Datum: the camera case's joint plane, z away from the other half; y aft from the tilt axis, x right. Sizes in mm.
- Closes a small aerial camera and clamps its circuit board.
- Other half: rim 28 × 58.5, x = −27 to 1, y = −50 to 8.5, corner radius 1.8, wall 1.2.
- Board: upper face at z = −1.8. Two 1.7 screws come up through it at (−21, −33.5) and (−8, 0.5), and reach z = 3.9.
- Tallest part: the lens holder, to z = 4.3 near the front.
- On the joint plane: a 7.4 lens barrel at x = −13, standing 1.8 out of the front; a microSD card in the right side at y = −17.5; a 1.4 aerial cable at the back, x = −3.
- A status light under (−7, −14.5) must be seen.
- Hand handling and hard landings; 50,000 a year.

Lens, card and cable all cross the joint plane, so each opening can be a half-notch in the rim. The lid then comes from a plain two-part mould in ABS, without slides.

It is 6 mm high with a 1.2 mm wall. That puts the ceiling at z = 4.8, half a millimetre above the lens holder. The walls have 1° of draft and the outer edge is rounded.

Two 4 mm bosses reach 1.8 mm past the rim and press on the board. The same two screws therefore close the case and clamp the board, with 5.7 mm of thread in each boss.

Half of a square bezel, 10.4 mm across, surrounds the lens and stands 1.6 mm out, almost level with the barrel. The card's notch is 13 mm long and 1 mm deep, half of a 2 mm slot. A 3 mm hole shows the status light.

The part in CadQuery (millimetres):

```python
"""Camera lid. Here z is measured from the tilt axis: the joint plane is at z = 13.6."""

import math
import cadquery as cq

DRAFT = 1
PIN_DRAFT = 0.6
SMALL_PILOT = 1.35
SMALL_BOSS = 4
CASE_WALL = 1.2
CAMERA_X, CAMERA_W, CAMERA_FRONT, CAMERA_BACK, CAMERA_LOW, CAMERA_H = -13, 28, -50, 8.5, 7.6, 12  # about the pivot
CAMERA_SEAM = CAMERA_LOW + CAMERA_H / 2
OPTIC_D, BEZEL_W, BEZEL_OUT, STATUS_HOLE = 7.4, 10.4, 1.6, (-7, -14.5)
CARD_Y, CARD_L, CARD_H = -17.5, 13, 2  # slot for a microSD card
CAMERA_SCREWS = [(-21, -33.5), (-8, 0.5)]
VIDEO_Z = 10.8
VIDEO_T = 1
AERIAL_X = -3
COAX_D = 1.4


def slope(degrees):
    return math.tan(math.radians(degrees))


def camera_box(wall):
    """A drafted box from its rim to its floor; with a wall, the room in it."""
    outline = (
        cq.Sketch()
        .rect(CAMERA_W - 2 * wall, CAMERA_BACK - CAMERA_FRONT - 2 * wall)
        .vertices()
        .fillet(1.8 - wall)
    )
    return (
        cq.Workplane("XY", origin=(CAMERA_X, (CAMERA_FRONT + CAMERA_BACK) / 2, CAMERA_SEAM))
        .placeSketch(outline)
        .extrude(CAMERA_H / 2 - wall, taper=DRAFT)
    )


def along_camera(x, d, y0, y1):
    return cq.Workplane("XZ", origin=(x, y0, CAMERA_SEAM)).circle(d / 2).extrude(y0 - y1)


top, seat = CAMERA_LOW + CAMERA_H, VIDEO_Z + VIDEO_T

# A half of the camera's case, with its bezel and the notches for lens, card and aerial.
more = BEZEL_W * slope(DRAFT)
bezel = (
    cq.Workplane("XY", origin=(CAMERA_X, CAMERA_FRONT, CAMERA_SEAM))
    .rect(BEZEL_W - 0.2 + more, 2 * BEZEL_OUT + more)
    .extrude(BEZEL_W / 2, taper=DRAFT)
)
card_slot = cq.Workplane(
    "XY", origin=(CAMERA_X + CAMERA_W / 2 - 2.5, CARD_Y, CAMERA_SEAM)
).box(2.52, CARD_L, CARD_H, centered=(False, True, True))

lid = (
    camera_box(0)
    .faces(">Z")
    .edges()
    .fillet(0.7)
    .union(bezel)
    .cut(camera_box(CASE_WALL))
    .cut(card_slot)
    .cut(along_camera(CAMERA_X, OPTIC_D + 0.2, CAMERA_FRONT - 3, CAMERA_FRONT + 3))
    .cut(along_camera(AERIAL_X, COAX_D + 0.1, CAMERA_BACK - 3, CAMERA_BACK + 1))
)

screws = cq.Workplane("XY", origin=(0, 0, seat)).pushPoints(CAMERA_SCREWS)
bosses = screws.circle(SMALL_BOSS / 2).extrude(top - 0.6 - seat, taper=-PIN_DRAFT)
pilots = (
    cq.Workplane("XY", origin=(0, 0, seat))
    .pushPoints(CAMERA_SCREWS)
    .circle(SMALL_PILOT / 2)
    .extrude(top - CASE_WALL - seat)
)
status_hole = (
    cq.Workplane("XY", origin=(0, 0, top - 2))
    .pushPoints([STATUS_HOLE])
    .circle(3 / 2)
    .extrude(2)
)

result = lid.union(bosses).cut(pilots).cut(status_hole)
```
